- Job: corner upright of the floor frame under a 105 kg taping machine.
- Height: 650 mm from the floor end (datum) to the underside of the table.
- Neighbours: four hollow mild-steel beams, 40 mm square, butt flat against two adjacent sides and must end flush with the leg's outer sides. Their axes lie 20 mm and 630 mm above the datum. The joints are permanent and rigid. Apart from their ends at the legs, the beams are closed.
- Each end must accept an M10 threaded insert on the leg's axis, made to suit the leg.
- Load: on an uneven floor the machine may stand on two diagonal legs, 515 N each.
- Indoors, painted with the frame.
- 160 a year.

The beams are 40 mm square and must finish flush, so the leg is 40 mm square tube as well. S235 welds readily to the mild-steel beams.

A 2 mm wall gives about 297 mm² of section. Two 8 mm holes at one level take away 32 mm², leaving 265 mm². The worst load is then 515/265 = 1.9 MPa, so strength does not decide the wall. The open ends leave room for the threaded inserts.

The tube is sawn square to 650 mm. That length sets the table's height directly, with no machining afterwards.

The four 8 mm holes sit on the beam axes, at 20 and 630 mm, in the two sides that carry beams. Welding would otherwise trap hot air in the closed beams, and it would blow out through the last of the seam. Through these holes it escapes into the leg. Once welded, the beam ends hide them. Powder coating follows welding.

The model, in FreeCAD:

```python
"""Leg."""

import FreeCAD as App
import Part
from FreeCAD import Vector

RIGHT = Vector(1, 0, 0)
BACK = Vector(0, 1, 0)
FRAME_H = 650
TUBE, TUBE_WALL, TUBE_R = 40, 2, 3
BEAM_ZS = (TUBE / 2, FRAME_H - TUBE / 2)
VENT_D = 8


def rounded_bar(width, radius):
    """A square bar along z, centred on the axis, with its long edges rounded."""
    bar = Part.makeBox(width, width, FRAME_H, Vector(-width / 2, -width / 2, 0))
    long_edges = [e for e in bar.Edges if e.BoundBox.ZLength > FRAME_H / 2]
    return bar.makeFillet(radius, long_edges)


def make_leg():
    # stock tube is round at all four corners
    leg = rounded_bar(TUBE, TUBE_R).cut(rounded_bar(TUBE - 2 * TUBE_WALL, TUBE_R - TUBE_WALL))
    # the beams breathe through these while they are welded
    vents = [Part.makeCylinder(VENT_D / 2, TUBE, Vector(0, 0, z), out) for out in (RIGHT, BACK) for z in BEAM_ZS]
    for vent in vents:
        leg = leg.cut(vent)
    return leg


result = make_leg()
Part.show(result)
```
